A 7-inch propeller is needed for the two motors of a quadcopter that turn anticlockwise, seen from above. It must lift 22 N at 20,600 rpm with about 0.29 N m from the motor. It sits on a serrated metal face 13 mm across, on an M5 stud whose thread runs from 3.5 to 14.5 mm above that face. A locknut 8 mm across flats and 6.2 mm high clamps it from above. The motor's arm lies 27.5 mm below the face. Blades strike grass and ground often, so it is a consumable, flown outdoors; the new craft alone take 6,000 a year.

A twisted blade made by the thousand calls for injection moulding. PA6 with 30 % glass is stiff enough to hold its pitch and tougher than a brittle plastic when it strikes the ground.

Three blades reach 88.9 mm, with a pitch near 4 inches. Each weighs about 2 g, centred 43 mm out, so at 20,600 rpm it pulls with 0.002 × 0.043 × 2,157² = 400 N. Just outside the hub its section is about 17 mm², which gives 24 MPa; lift adds bending of roughly 50 MPa, to be tested. So the blade is 2.8 mm thick there and thins to 1.1 mm at the tip. A land of 0.6 mm along both edges lets the mould fill.

The hub is 14 mm across and 7 mm high, which leaves thread for the whole nut. Six pockets from below leave walls near 1.3 mm inside and outside them, which reduces sinking. Its sides have 1° of draft, narrowing upward, which frees them from the upper half of the mould. Under the three blades the lower half forms them, up to 4.6 mm high, and there the same lean would be an undercut of up to 0.08 mm. So those three patches lean 1° the other way, widening upward from 14 mm across at the foot.

The part in CadQuery (millimetres):

```python
"""Propeller CCW."""

import cadquery as cq

PROP_R, BLADES = 88.9, 3
PROP_HUB_D, PROP_HUB_H, PROP_BORE, PROP_DRAFT = 14, 7, 5.1, 1
PATCH_SPREAD = 0.122  # 1 degree over the hub's height: under the blades its side widens upward
POCKETS, POCKET_D, POCKET_R, POCKET_DEPTH = 6, 1.8, 4.7, 4.5
BLADE_Z, BLADE_LAND = 3.4, 0.6
BLADE = [
    ((4, -4.9), (4, 4.9), 2.8, 2.8),  # the root flares into the hub
    ((9, -4.1), (9, 4.1), 3.4, 2.8),
    ((15, -5.2), (15, 5), 4.4, 2.6),
    ((23, -7.4), (23, 6.3), 5.3, 2.3),
    ((33, -8.8), (33, 7.3), 5.6, 2.1),
    ((44, -8.8), (44, 7.4), 5.4, 1.9),
    ((55, -8), (55, 7), 4.4, 1.7),
    ((66, -6.7), (66, 6.2), 3.2, 1.5),
    ((77, -5.1), (76, 4.9), 2.1, 1.3),
    ((PROP_R, -3), (86, 3.3), 1.2, 1.1),
]


def on_chord(row, t, above=0):
    """The point at t along a blade section's chord (0 trailing edge, 1 leading edge), above its line."""
    (x0, y0), (x1, y1), rise, _ = row
    return cq.Vector(x0 + t * (x1 - x0), y0 + t * (y1 - y0), BLADE_Z + (t - 0.5) * rise + above)


def blade_section(row):
    """A nearly flat-bottomed aerofoil with a land at each edge."""
    fullness = [(0, 0), (0.2, 0.42), (0.45, 0.83), (0.68, 1), (0.86, 0.8), (0.96, 0.38), (1, 0)]
    crown = row[3] - BLADE_LAND
    back = [on_chord(row, t, BLADE_LAND / 2 + 0.85 * crown * f) for t, f in fullness]
    face = [on_chord(row, t, -BLADE_LAND / 2 - 0.15 * crown * f) for t, f in fullness]
    steps = [t for t, _ in fullness]
    return cq.Wire.assembleEdges(
        [
            cq.Edge.makeSpline(back, parameters=steps),
            cq.Edge.makeLine(back[-1], face[-1]),
            cq.Edge.makeSpline(face, parameters=steps),
            cq.Edge.makeLine(face[0], back[0]),
        ]
    )


def under_blade(row):
    """What lies below a blade section's chord, down to 1 mm under the hub's foot."""
    (x0, y0), (x1, y1), _, _ = row
    return cq.Wire.makePolygon(
        [on_chord(row, 0), on_chord(row, 1), cq.Vector(x1, y1, -1), cq.Vector(x0, y0, -1)],
        close=True,
    )


blade = cq.Workplane(obj=cq.Solid.makeLoft([blade_section(row) for row in BLADE]))
patch = cq.Workplane(obj=cq.Solid.makeLoft([under_blade(row) for row in BLADE[:2]])).intersect(
    cq.Workplane(obj=cq.Solid.makeCone(PROP_HUB_D / 2, PROP_HUB_D / 2 + PATCH_SPREAD, PROP_HUB_H))
)

propeller = (
    cq.Workplane("XY")
    .circle(PROP_HUB_D / 2)
    .extrude(PROP_HUB_H, taper=PROP_DRAFT)
    .faces(">Z")
    .edges()
    .fillet(0.6)
)
for i in range(BLADES):
    propeller = propeller.union(blade.rotate((0, 0, 0), (0, 0, 1), i * 360 / BLADES))
for i in range(BLADES):
    # draft for the lower half of the mould
    propeller = propeller.union(patch.rotate((0, 0, 0), (0, 0, 1), i * 360 / BLADES))

bore = cq.Workplane("XY").circle(PROP_BORE / 2).extrude(PROP_HUB_H)  # M5 propeller shaft
pocket = cq.Solid.makeCone(POCKET_D / 2, POCKET_D / 2 - 0.1, POCKET_DEPTH)
pockets = (
    cq.Workplane("XY")
    .polarArray(POCKET_R, 30, 360, POCKETS)
    .eachpoint(lambda loc: pocket.moved(loc), True)
)  # even walls in the hub

result = propeller.cut(bore).cut(pockets)
```
